A satellite-guided robot needs its aerial held high under a plastic dome, over a metal surface wider than the aerial's body, with its computer close by. Datum: ground under the rear axle's middle; x forward, y left, z up, mm.

- Deck: top z 219, two 4.8 rivets at (127,17.5) and (193,17.5). The paint bay begins at y 6; keep out of it.
- Aerial: body 60 × 58 × 22, 170 g, seat at z 428, two M4 screws at (160,62) and (160,130).
- Dome: inside surface at about z 461.
- Computer: 260 g, 26 deep, on an upright face at y 32 looking left; M4 screws at x 160, z 320 and 400.
- Bumps and sways: three times the weight, in any direction.
- Both units are screwed on from their own side only.
- 400 a year.

The aerial's seat can be its ground plane as well, which saves a piece. That calls for sheet metal: 3 mm 5052-H32, laser cut, with two folds.

The profile is a Z. The foot turns right onto the rivets and stays 1 mm short of the paint bay. The wall stands between y 29 and 32 with the computer on its left face. The top turns left, out to y 145. At 96 mm wide it leaves 18 mm of metal fore and aft of the aerial's body. The aerial then ends at z 450, about 11 mm under the dome.

Sway bends the wall at its foot. Three times the weight of aerial, computer and the bracket's own 260 g gives about 3.1 N m there, and over 96 × 3² / 6 = 144 mm³ that is 22 MPa, far below the sheet's yield of at least 160. Holes for press-in M4 nuts let both units be fitted from one side.

The model, in build123d:

```python
"""Aerial bracket."""

import math
from build123d import *

SIDES = (1, -1)                               # left, right
CLINCH = {4: (5.4, 7.9, 2), 5: (6.4, 8.7, 2), 6: (8.7, 11, 4)}   # self-clinching nuts: hole, body, height
RIVET_HOLE = 4.9
T = 3
DECK_Z = 216
DECK_TOP = DECK_Z + T
DIVIDE_Y = 6
DIVIDE_RIVET_Y = DIVIDE_Y + 11.5
MAST_X, MAST_Y, MAST_TOP, MAST_REACH = (112, 208), 29, 428, 145
MAST_RIVETS = [(x, DIVIDE_RIVET_Y) for x in (MAST_X[0] + 15, MAST_X[1] - 15)]
AERIAL_AT, AERIAL_PITCH = (160, 96), 68
COMPUTER_AT, COMPUTER_PITCH = (160, 360), 80


def across(y):
    """The upright plane at y, with x and z as its coordinates; it extrudes toward -y."""
    return Plane.XZ.offset(-y)


UP = (0, 0, 1)
DOWN = (0, 0, -1)
LEFT = (0, 1, 0)
RIGHT = (0, -1, 0)


def corners(u0, u1, v0, v1):
    return [(u0, v0), (u1, v0), (u1, v1), (u0, v1)]


def plate(plane, outline, t, holes=(), slots=(), radius=0, mode=Mode.ADD):
    """A flat face of a piece. A third number rounds that corner of the outline; holes: (diameter, centres); slots: (width, from, to)."""
    with BuildSketch(plane) as flat:
        Polygon(*[tuple(p)[:2] for p in outline], align=None)
        for p in map(tuple, outline):
            if r := (p[2] if len(p) > 2 else radius):
                fillet(flat.vertices().sort_by_distance(p[:2])[0], r)
        for d, centres in holes:
            with Locations(*centres):
                Circle(d / 2, mode=Mode.SUBTRACT)
        for width, a, b in slots:
            SlotCenterPoint((Vector(a) + Vector(b)) / 2, b, width, mode=Mode.SUBTRACT)
    extrude(flat.sketch, t, dir=plane.z_dir, mode=mode)


def bend(a, b, u, v, t=T):
    """A bend of inside radius t. From a to b runs the line where the inside faces would meet; u and v point along the two legs."""
    a, b, u, v = map(Vector, (a, b, u, v))
    half, middle = math.radians(u.get_angle(v)) / 2, (u + v).normalized()
    centre = a + middle * t / math.sin(half)
    ways = [(a + u * t / math.tan(half) - centre) / t, -middle, (a + v * t / math.tan(half) - centre) / t]
    inner, outer = ([centre + w * r for w in ways] for r in (t, 2 * t))
    section = Face(Wire([Edge.make_three_point_arc(*inner), Edge.make_line(inner[2], outer[2]),
                         Edge.make_three_point_arc(*outer[::-1]), Edge.make_line(outer[0], inner[0])]))
    extrude(section, (b - a).length, dir=(b - a).normalized())


AERIAL_SCREWS = [(AERIAL_AT[0], AERIAL_AT[1] + s * AERIAL_PITCH / 2) for s in SIDES]
COMPUTER_SCREWS = [(COMPUTER_AT[0], COMPUTER_AT[1] + s * COMPUTER_PITCH / 2) for s in SIDES]

(x0, x1), foot, under = MAST_X, DECK_TOP + T, MAST_TOP - T
with BuildPart() as bracket:
    plate(Plane.XY.offset(DECK_TOP), [(x0, DIVIDE_Y + 1, 4), (x1, DIVIDE_Y + 1, 4), (x1, MAST_Y - T), (x0, MAST_Y - T)], T, [(RIVET_HOLE, MAST_RIVETS)])
    bend((x0, MAST_Y, foot), (x1, MAST_Y, foot), RIGHT, UP)
    plate(across(MAST_Y + T), corners(x0, x1, foot + T, under - T), T, [(CLINCH[4][0], COMPUTER_SCREWS)])
    bend((x0, MAST_Y + T, under), (x1, MAST_Y + T, under), LEFT, DOWN)
    plate(Plane.XY.offset(under), [(x0, MAST_Y + 2 * T), (x1, MAST_Y + 2 * T), (x1, MAST_REACH, 15), (x0, MAST_REACH, 15)], T, [(CLINCH[4][0], AERIAL_SCREWS)])

result = bracket.part
```
